- Two neighbouring tubes of an air-cooled condenser, joined at their left end. Refrigerant R404A condenses inside while room air passes over the fins.
- Datum: the middle of the fin pack's length.
- The tubes run 30 apart through aluminium fins with 9.5 bore collars, which they must grip tightly to pass heat.
- The fins reach 164 to each side; steel end plates with 9.7 holes stand from 165 to 166.2.
- On the right the open ends stand at 178. U-bends of 8 diameter are brazed 8 deep into all but four of them; those four get couplings, brazed on outside over 8.
- On the left there is free room out to 240.
- Pressure: up to 28 bar. Gas enters at up to 125 °C.
- Leaks are the main risk, since every brazed joint may be one.
- 7200 a year.

Bending one tube into a U instead of joining two straight ones saves a bend and two brazed joints each time, 72 joints over the whole condenser. That leaves all brazing on the right side.

I use soft copper tube, 9.3 x 0.72 mm. It conducts well and brazes easily, and it is soft enough to be expanded into the fin collars after threading. Its bore, then 8.12 mm, takes the 8 mm U-bends with 0.06 mm a side for the filler.

Tube of 9.52 mm couldn't be threaded: it is 0.02 mm wider than the 9.5 mm collars. At 9.3 mm the hairpin goes in with 0.1 mm a side. An 8.12 mm ball pushed down each leg then opens it to 9.52 x 0.7 mm, tight in the collars. That stretches the tube 2.8% round and shortens it by about half as much, 5 mm a leg, so I make the legs 353 mm long; a trial coil gives the exact length. The bend stays at 9.3 mm. The model below is the hairpin as it is threaded.

Once opened, the legs are 348 mm long. They start their bend 3.8 mm outside the left end plate and end 11.8 mm outside the right one, so an 8 mm joint lies wholly in the open.

The 30 mm spacing makes the bend's radius 15 mm, only 1.6 diameters, so it is bent over a mandrel to keep it round. The outer wall thins to about 0.72 x 15 / 19.65 = 0.55 mm. At 28 bar that gives 2.8 x 7.86 / (2 x 0.55) = 20 N/mm2.

The part in FreeCAD (millimetres):

```python
"""Hairpin, before its legs are opened. Its open ends lie on z = 0, which is then 183 to the right of the fins' middle; z runs to the left."""

import FreeCAD as App
import Part
from FreeCAD import Vector

FIN_L = 330
TUBE_D = 9.3  # passes the fins' 9.5 collars; the legs are opened to 9.52 x 0.7 in them
TUBE_WALL = 0.72
SHRINKAGE = 5  # of each leg, as it is opened
TUBE_PITCH = 30
TUBE_END_X, HAIRPIN_X = FIN_L / 2 + 13, -FIN_L / 2 - 5


def u_bar(pitch, leg, d):
    """A round U bar whose ends lie on z = 0, pitch apart along x."""
    a, b = Vector(-pitch / 2, 0, 0), Vector(pitch / 2, 0, 0)
    legs = [Part.makeCylinder(d / 2, leg, p) for p in (a, b)]
    section = Part.Face(Part.Wire(Part.makeCircle(d / 2, a + Vector(0, 0, leg))))
    bend = section.revolve(Vector(0, 0, leg), Vector(0, 1, 0), 180)
    return bend.multiFuse(legs).removeSplitter()


leg = TUBE_END_X - HAIRPIN_X + SHRINKAGE
hairpin = u_bar(TUBE_PITCH, leg, TUBE_D).cut(u_bar(TUBE_PITCH, leg, TUBE_D - 2 * TUBE_WALL))

result = hairpin
Part.show(result)
```
